Under the deck of a small airship a battery is strapped up, with a sonar board hanging below it. This part lies between them.

- Battery: 30 mm fore and aft, 55 wide, 15 high, 48 g. It slides in and out from the front, often and in a hurry.
- A strap 0.8 mm thick runs round it, fore and aft, in the middle.
- Two posts with M2 threads, 4 mm across flats, come down from the deck at 36 mm either side of the battery's middle. They end 18 mm below the deck. Matching 6 mm posts screw on from below and carry the board.
- Solder pins stick up 1.4 mm from the board and must never touch the battery.
- The battery needs a stop at the rear.
- If the strap slips in a hard landing, the battery presses down with 3 N.
- Ten a year, and weight counts.

The part is a guard, a slide and a stop. One thin piece does all three, printed in PA12 powder, which needs no mould for ten a year.

The floor is 1.2 mm thick and smooth, with a chamfer on its front edge so that the battery does not catch. It narrows toward the two posts, which clamp it through 2.4 mm holes, so it needs no screws of its own. Between the posts it spans 72 mm. A 3 N load gives about 33 N·mm in the middle, or 4 MPa across the 33 mm width. The floor then sags 3 mm at most, and the pins are 4.6 mm below it.

At the rear stands a wall 8 mm high with sloped ends. It is 1 mm behind the battery, which leaves room for the 0.8 mm strap. The front stays open.

The part in FreeCAD (millimetres):

```python
"""Battery tray. A smooth floor, z = 0, between the pack and the sonar's pins, and a back that stops the pack. The bay is 67 wide and 18 high."""

import FreeCAD as App
import Part
from FreeCAD import Vector

LEAD_IN = 0.3
M2_HOLE = 2.4
STACK_Y = 36
PCB_EDGE = 3.5
TRAY_T, TRAY_PLAY, TRAY_BACK, TRAY_R = 1.2, 1, 8, 3  # floor, room round the pack, height of the back, corners
BATTERY = (30, 55, 15)
PCB_HALF = STACK_Y + PCB_EDGE

back, front = (s * (BATTERY[0] / 2 + TRAY_PLAY) for s in (-1, 1))
half = [(back - TRAY_T, STACK_Y - 2 * PCB_EDGE), (-PCB_EDGE, PCB_HALF), (PCB_EDGE, PCB_HALF), (front, STACK_Y - 2 * PCB_EDGE)]
outline = [(x, -y) for x, y in half] + half[::-1]
floor = Part.makePolygon([Vector(x, y, -TRAY_T) for x, y in outline + outline[:1]])
tray = Part.Face(floor).extrude(Vector(0, 0, TRAY_T))
tray = tray.makeFillet(TRAY_R, [e for e in tray.Edges if e.BoundBox.ZLength > TRAY_T / 2])
for y in (-STACK_Y, STACK_Y):
    tray = tray.cut(Part.makeCylinder(M2_HOLE / 2, TRAY_T + 2, Vector(0, y, -TRAY_T - 1)))

# the chamfer runs on from the front edge, round the whole top outline
tray = tray.makeChamfer(LEAD_IN, [e for e in tray.Edges if e.CenterOfMass.x > front - 0.01 and e.CenterOfMass.z > -0.01])

base = BATTERY[1] / 2
top = base - TRAY_BACK  # 45 degree ends
trapezoid = [(-base, 0), (base, 0), (top, TRAY_BACK), (-top, TRAY_BACK), (-base, 0)]
stop = Part.Face(Part.makePolygon([Vector(back - TRAY_T, y, z) for y, z in trapezoid])).extrude(Vector(TRAY_T, 0, 0))

result = tray.fuse(stop).removeSplitter()
Part.show(result)
```
